Front edge of a robot's welded frame, above the tub's front wall. Datum: middle of the wall's top edge, on its outer face; y across, z up.

- 40 a year.
- Side rails: inner faces at y ±346. The bar joins them.
- Tub wall: its edge supports the bar over y ±216.
- Wheel-well roofs: sheets 1.5 thick, top face at z 0. They run under the bar from y ±220 out to the side rails, and are welded tight to it.
- Front cover: its inside lies on the datum face. Two M4 screws hold it at y ±325, z 15, put in from outside.
- Sealing upstand: a sheet edge 1.5 thick stands on the bar at z 30, from 2 to 3.5 behind the datum face.
- Bumper posts: 30 diameter, at y ±205, z -3, end on wall and bar. The side plates, at y ±216 to ±220, stand behind their outer edge and take most of the bump.
- Dust and splash outside.

The bar bridges the gaps between tub and side rails, and gives cover and upstand something to hold on to. Most of the bump goes into the side plates, 13 mm beside the posts' axes, so the bar needs no deep section.

I use 30 x 4 flat bar in S235, sawn to 692 mm. Its 30 mm height reaches from the wall's edge to the foot of the upstand. The thickness has two reasons: the upstand's back face lies 3.5 mm in, so 4 mm carries its whole edge; and an M4 thread gets 4 / 0.7 = 5.7 turns, enough for a cover screw without a nut.

The two threads at ±325 are the only holes. A folded sheet angle would be lighter, but would need weld nuts for the same screws.

CAD program (CadQuery, mm):

```python
"""Front bar, drawn lying flat. The origin is the middle of its outer face, 15 above the brief's datum; x points up, y across and z out toward the cover."""

import cadquery as cq

TUBE = 30
BAR_T = 4
SKIN = 2
HALF = 352
FRONT_SCREW_Y = 325
RAIL_Y = HALF - SKIN - BAR_T

FRONT_BAR_HOLES = [(0, -FRONT_SCREW_Y), (0, FRONT_SCREW_Y)]


result = (
    cq.Workplane("XY")
    .rect(TUBE, 2 * RAIL_Y)
    .extrude(-BAR_T)
    .pushPoints(FRONT_BAR_HOLES)
    .hole(4)
)
```
